- Closes the pockets round a robot's forearm in which the wrist's fixing screws sit, against coolant, oil and dirt (IP65 area).
- Datum: the face where the forearm meets the wrist; distances run back along the forearm.
- Forearm: collar of Ø114 from 0 to 14 mm, with a rebate 1.5 deep and 2.5 wide round its front edge. Then a cone down to Ø90 at 50 mm, and a plain tube of Ø90 behind.
- Eight open pockets for the screws run along the cone, from 12 to about 53 mm. The screws' heads and washers stand in them, back to 20 mm and out to Ø113.
- The wrist's own collar is also Ø114 and butts against the datum face.
- A fitter must be able to uncover the screws without tools and close them again. To get on, the part has to pass over Ø114.
- The arm is white. 800 a year.

Only something elastic can pass a Ø114 collar and then grip a Ø90 tube. Stretching the narrow end from 85 to 114 mm is 34 %, which nitrile rubber takes easily, and it stands oil and coolant. It is moulded in white to match the arm.

The boot is a 1.5 mm skin in three zones. A cuff, 52 to 60 mm back, grips the tube behind the pockets. A cone bridges them. A wide band grips the collar in front. Cuff and band are moulded about 5 mm smaller in diameter than what they sit on, Ø85 and Ø109, easing to 4.4 mm at the band's edge, and seal by their own tension. A grip of 1 mm would be too little: a moulding of this size varies by some 0.7 mm, and nitrile that swells by 5 % in volume in oil grows 1.6 % in length, which is 1.4 mm at the cuff and 1.8 mm at the band. Both could come loose and let coolant in. Of the 5 mm, 2.9 mm is left at the cuff and 2.5 mm at the band, or 1.9 mm at its edge. Behind the collar the band lies on the screws' heads and washers; at Ø113 they stand lower than the collar, so they don't lift the band off it.

On a cone such a boot would creep towards the thin end. A barbed lip inside the wide end hooks into the collar's rebate and stops that; the cone stops it the other way. The edge ends 0.3 mm short of the wrist.

The shape opens steadily to one end, so a cavity and a core that part there can mould it, and the small lip strips off the core.

The model, in CadQuery:

```python
"""Neck boot. Keeps dirt and water out of the screws' pockets. It is stretched onto the wrist's neck, and drawn back over the screws once they are tight.
z runs along the forearm toward the wrist; the datum face lies at z = FOREARM_END, 314."""

import cadquery as cq

FOREARM_LENGTH = 799
J4_FRONT = -192
FOREARM_ROOT = 18
FORK_BACK = 293
COLLAR_R = 57
COLLAR_T = 12
FOREARM_END = FOREARM_LENGTH + J4_FRONT - FORK_BACK
FOREARM_ROWS = [(FOREARM_ROOT, 74.5), (66, 74), (146, 46), (264, 45), (FOREARM_END - COLLAR_T - 2, COLLAR_R), (FOREARM_END, COLLAR_R)]
BOOT_WALL, BOOT_GRIP, BOOT_CUFF, BOOT_BAND = 1.5, 2.5, 8, 21  # cuff and band are moulded so much smaller in radius than the tube and the collar, to grip in spite of tolerance and swelling, and are so long; the band reaches 7 past the collar, over the screw heads
BOOT_REBATE, BOOT_PLAY = (1.5, 2.5), 0.3  # deep and wide, on the collar's edge: the boot's barbed lip hooks into it, and the cone holds it the other way


def turned(profile, rounds=()):
    """A profile of (r, z), turned about z; rounds: (corner's number, radius)."""
    section = cq.Sketch().polygon([*profile, profile[0]])
    for corner, radius in rounds:
        nearest = cq.selectors.NearestToPointSelector((*profile[corner], 0))
        section = section.reset().vertices(nearest).fillet(radius)
    return cq.Workplane("XZ").placeSketch(section.reset()).revolve(360, (0, 0, 0), (0, 1, 0))


def tube(outside, inside):
    """Closes an outline with a bore's."""
    return [*outside, *inside[::-1]]


def boot_side(out):
    """So far out from its inside; cuff and band are drafted."""
    z, r = FOREARM_ROWS[3]
    cuff, band = r - BOOT_GRIP + out, COLLAR_R - BOOT_GRIP + out
    return [(cuff, z - BOOT_CUFF - 2), (cuff + 0.1, z - 2), (band, FOREARM_END - BOOT_BAND), (band + 0.3, FOREARM_END - BOOT_PLAY)]


boot = turned(tube(boot_side(BOOT_WALL), boot_side(0)), rounds=[(1, 20), (2, 10 + BOOT_WALL), (5, 10), (6, 20 + BOOT_WALL)])
(r, end), hook = boot_side(BOOT_WALL / 4)[-1], FOREARM_END - BOOT_REBATE[1]
lip = turned([(r - BOOT_WALL / 4 - BOOT_REBATE[0] + 0.2, hook), (r, hook), (r, end), (r - BOOT_WALL / 2, end)])  # the lip is 0.2 lower than the rebate is deep, so that the band lies down on the collar

result = boot.union(lip)
```
